Between the feet of an exhibit figure, an opening in the stand's deck gives access to fuses and floor bolts. This part closes it. Datum: the opening's middle, at the height of the posts' tops, with x across and y fore and aft.

- Opening: 190 × 430 mm with 20 mm corners, in a deck 9 mm thick whose underside is at z 0. The top must lie level with that deck.
- Six posts with M4 threads stand at x ±82, y −190, 10 and 190.
- A steel cover lies 0.5 mm below the posts' tops and must not be pressed. It reaches from x −71 to 71 and from y −202 to 212. Beside it, between the front and middle posts, over 30 mm is free below the posts' tops.
- A loose rubber mat, 1 mm thick, lies on top and has to stay flat.
- A fitter may lean on it with one hand: 150 N.
- It lifts straight up about 60 mm, then slides out forward between the legs. There is no edge to grip.
- Dry, indoors; 20 a year.

Stiffness matters more than strength here, because the steel cover is only 0.5 mm below. I use 9 mm plywood, level with the deck. With 150 N midway between posts 200 mm apart, a strip 189 mm wide sags about 0.3 mm at 7 GPa. The panel also sags a little across its width, so the gap has to be tested. In 6 mm board the strip alone would sag 1 mm and touch. It is no place to stand.

The panel is laser-cut, which needs no tool and makes the rounded corners at no extra cost. It measures 189 × 429 mm, so 0.5 mm is free all round and it doesn't jam when lifted.

The six holes are countersunk to 9 mm, so the M4 heads lie flush under the mat. As there is no edge to grip, a 10 mm hole at x 82, y −90 takes a lifting hook. On the panel's middle line the steel cover would lie 0.5 mm under the hole, and no hook could catch below the panel. Here it clears the cover's side by 6 mm, leaves 7.5 mm of wood to the edge, and the hook's tip can turn fore or aft under the panel. The hook raises this side first, then a hand takes the edge. The hole takes 10 mm from the 189 mm strip midway between two posts, and the strip's sag stays at about 0.3 mm. The mat hides it.

CAD program (OpenSCAD, mm):

```openscad
// Hatch.

$fn = 96;
eps = 0.01;

CLEAR_4 = 4.5;

DECK_T = 9;
DECK_SINK = 9;
HATCH = [190, 430];
HATCH_CORNER = 20;
HATCH_POSTS = both([[82, -190], [82, 10], [82, 190]]);  // between the feet, under a loose mat
HATCH_GAP = 0.5;

// Each point and its twin across the middle.
function both(points) = [for (p = points, s = [1, -1]) [s * p[0], p[1]]];

// Holes through a flat plate.
module through(t, points, d) {
    for (p = points)
        translate([p[0], p[1], -eps])
            cylinder(d = d, h = t + 2 * eps);
}

module hatch_slab(t, gap) {
    r = HATCH_CORNER - gap;
    linear_extrude(t)
        offset(r = r)
            square([HATCH[0] - 2 * (gap + r), HATCH[1] - 2 * (gap + r)], center = true);
}

module deck_screws(points) {
    through(DECK_T, points, CLEAR_4);
    // 90 degree countersinks
    for (p = points)
        translate([p[0], p[1], DECK_T - DECK_SINK / 2])
            cylinder(r1 = 0, r2 = DECK_SINK / 2 + eps, h = DECK_SINK / 2 + eps);
}

difference() {
    hatch_slab(DECK_T, HATCH_GAP);
    deck_screws(HATCH_POSTS);
    through(DECK_T, [[82, -90]], 10);  // for a lifting hook, which turns beside the steel cover
}
```
